Turned by bare hand, this ring drives a slit plastic sleeve into the conical mouth of a rotary evaporator's hub, so that it grips a 22 mm glass tube against 38 N of vacuum, and it must not work loose at 280 rpm. From the hub's end an M30 × 1.5 thread runs back 10 mm, followed by a 3 mm groove and plain 30 mm shaft; the sleeve stands 6 mm out and is 25.3 mm across, the tube starts to widen 16 mm out, and a fixed cover ends 25 mm back. The ring also carries an M39 × 2 nut that pushes stuck flasks off: at rest the nut's rear face is 9 mm behind the hub's end, and it travels 15 mm forward; 2,000 rings a year, wiped with ethanol.

Two threads, a pressing face and a hand grip on one axis make this a turned part. Aluminium 6061 keeps the turning mass low, and it is anodised black.

The grip is 75 mm across and 13 mm wide, with 40 flutes 1 mm deep. Some 40 N of hand force on each side gives 40 × 0.075 = 3 N·m, and 3 / (0.2 × 0.03) = 500 N on the sleeve, far above the vacuum's 38 N. The inner shoulder has a 23 mm bore: it passes the tube with 0.5 mm all round and still bears on the sleeve's rim.

The nose carries 20 mm of M39 thread and ends where the tube starts to widen. When the nut has travelled its 15 mm, about 10 mm of thread is still engaged.

A radial M4 screw, 16 mm behind the hub's end, locks the ring. There it presses on plain shaft, so it cannot bruise the hub's thread. It is a set screw, M4 × 16, whose outer end lies 6.5 mm below the grip's rim. The 8 mm recess, 5 mm deep, leaves 16 mm of thread to tap, as long as the screw. It does not suit a cap screw: a 16 mm one seats about 1 mm before it reaches the shaft, and a 20 mm one leaves its head 1.5 mm proud of a grip that spins at 280 rpm.

The model, in CadQuery:

```python
"""Lock ring."""

import cadquery as cq

HUB_END = 66
RING_AT, RING_R, RING_FLUTES, RING_SCREW, EJECTOR_THREAD = (44, 57), 37.5, 40, 50, 39

SLEEVE_END = HUB_END + 6
RING_NOSE = 82
RING_SHAPE = [(18.5, RING_NOSE), (EJECTOR_THREAD / 2, RING_NOSE - 1), (EJECTOR_THREAD / 2, 61), (18.1, 61), (18.1, RING_AT[1]), (RING_R, RING_AT[1]), (RING_R, RING_AT[0])]
RING_BORE = [(15.2, RING_AT[0]), (15.2, 55), (15, 55), (15, 68), (15.2, 68), (15.2, SLEEVE_END), (11.5, SLEEVE_END), (11.5, RING_NOSE)]

ring = cq.Workplane("XZ").polyline(RING_SHAPE + RING_BORE).close().revolve(360, (0, 0), (0, 1))

flutes = (
    cq.Workplane("XY", origin=(0, 0, RING_AT[0]))
    .polarArray(RING_R + 1, 180 / RING_FLUTES, 360, RING_FLUTES)
    .circle(2)
    .extrude(RING_AT[1] - RING_AT[0])
)

# Tapped M4 for a set screw 16 long, which stays below the grip's rim
screw_hole = cq.Workplane("XZ", origin=(0, 0, RING_SCREW)).circle(2).extrude(RING_R)

# A blind hole with its drill point
drilled = (
    cq.Workplane("XY", origin=(0, 0, RING_SCREW))
    .polyline([(0, -RING_R), (4, -RING_R), (4, -RING_R + 5), (0, -RING_R + 5 + 0.3 * 8)])
    .close()
    .revolve(360, (0, 0), (0, 1))
)

result = ring.cut(flutes).cut(screw_hole).cut(drilled)
```
